Above its laser slot, an indoor mobile robot needs a removable front cover, from 213 to 378 mm above the floor. Sizes are sideways from the middle, forward of the wheel axle, and up. The side skins' inner edges stand at (±234, 230) at height 213 and (±228, 186) at height 369. Below the slot a bumper leads at 350 and moves back 5 when hit; this cover must not be touched first. Inside, a top plate between heights 367 and 372 reaches forward to 322. Steel seats for magnets follow the cover's inside at ±75 and ±185 (height 296) and ±135 (height 335). Technicians pull it off without tools; 600 a year.

One curved sheet can bridge both side skins, so I form 3 mm ABS over a mould, trim it on a router and paint it.

In plan it is a single arc. It reaches 342 mm forward at its lower edge, so in the middle a fully pressed bumper at 345 still stands ahead of it. The bumper's arc runs out to the same side skins, so its lead at rest shrinks from 8 mm in the middle to under 1 mm at the ends. Beyond about ±190 a fully pressed bumper therefore falls behind the cover: an obstacle there meets the bumper first, but can then touch the cover too. The arc's ends tuck 1 mm inside the side skins, which hides the trimmed edges.

Toward the top the arc draws back to 328 mm at height 369. This gives the sheet draft and leaves nearly 3 mm between its inside and the top plate's lower edge, and about 1.7 mm at the plate's upper edge, where the roll has begun. Above 369 the edge rolls inward by several millimetres over the plate's rim, which stiffens the free edge and hides the gap.

There are no holes: the magnets are bonded to the smooth inside, so nothing shows at the front.

The model, in FreeCAD:

```python
"""Front skin."""

import math
import FreeCAD as App
import Part
from FreeCAD import Vector

SKIN, SEAM = 3, 1
SKIN_LOW = 39
WAIST = 195
SHOULDER = 369
SKIN_TOP = 378
SIDE_X, SIDE_R = (243, 248, 239), 3600  # half width, and the bow of the sides
EDGE_Y = (201, 231, 186)
EDGE_DROP = 3
NOSE_Y = (335, 342, 328)
TAIL_Y = (344, 349, 341)
RIM = ((0, 0, 1), (4, 1.2, 1.12), (7.5, 3.6, 1.34), (11, 7.6, 1.6))  # the rolled-in top edge: rise, inset, and the wall's width in walls
SLOT_HIGH = 213


def swell(sizes, z):
    """A size at height z, on the parabola through its three values."""
    heights = (SKIN_LOW, WAIST, SHOULDER)
    return sum(s * math.prod((z - o) / (h - o) for o in heights if o != h) for s, h in zip(sizes, heights))


def side_x(y, z):
    return swell(SIDE_X, z) - SIDE_R + math.sqrt(SIDE_R**2 - y * y)


def corner(z):
    """Where the end skins slip behind a side skin."""
    y = swell(EDGE_Y, z)
    return side_x(y, z) - EDGE_DROP - SKIN - SEAM, y + SEAM


def nose_outline(z, inset, height):
    """The outline for the sizes at z, drawn at a height."""
    (x, y), tip, back = corner(z), swell(NOSE_Y, z), 160
    r = (x * x + (tip - y) ** 2) / (2 * (tip - y))
    half = math.sqrt((r - inset) ** 2 - (back - tip + r) ** 2)
    right, left = Vector(half, back, height), Vector(-half, back, height)
    arc = Part.Arc(right, Vector(0, tip - inset, height), left)
    return Part.Wire([arc.toShape(), Part.LineSegment(left, right).toShape()])


def hull(wall=0.0):
    """The solid body behind a skin, less a wall."""
    low = SKIN_LOW - 20
    levels = [low + (SHOULDER - low) * k / 4 for k in range(5)]
    body = Part.makeLoft([nose_outline(z, wall, z) for z in levels], True, False, False, 8)
    rim = Part.makeLoft([nose_outline(SHOULDER, i + wall * w, SHOULDER + r) for r, i, w in RIM], True, False, False, 8)
    return body.fuse(rim).removeSplitter()


def front_skin_view():
    """The front skin as seen along y; it follows the inside of the side skins."""
    low, top, high = SLOT_HIGH, SHOULDER, SKIN_TOP
    middle = (low + top) / 2
    x_low, x_middle, x_top = corner(low)[0], corner(middle)[0], corner(top)[0]
    half = x_top - RIM[-1][1]
    right = [Vector(x_low, 0, low), Vector(x_middle, 0, middle), Vector(x_top, 0, top), Vector(half, 0, high)]
    left = [Vector(-p.x, 0, p.z) for p in right]
    edges = [
        Part.LineSegment(left[0], right[0]),
        Part.Arc(right[0], right[1], right[2]),
        Part.LineSegment(right[2], right[3]),
        Part.LineSegment(right[3], left[3]),
        Part.LineSegment(left[3], left[2]),
        Part.Arc(left[2], left[1], left[0]),
    ]
    return Part.Face(Part.Wire([e.toShape() for e in edges]))


outer = hull()
inner = hull(SKIN)
view = front_skin_view()

shell = view.extrude(Vector(0, TAIL_Y[1] + 10, 0))
shell = shell.common(outer).cut(inner)

result = shell.removeSplitter()
Part.show(result)
```
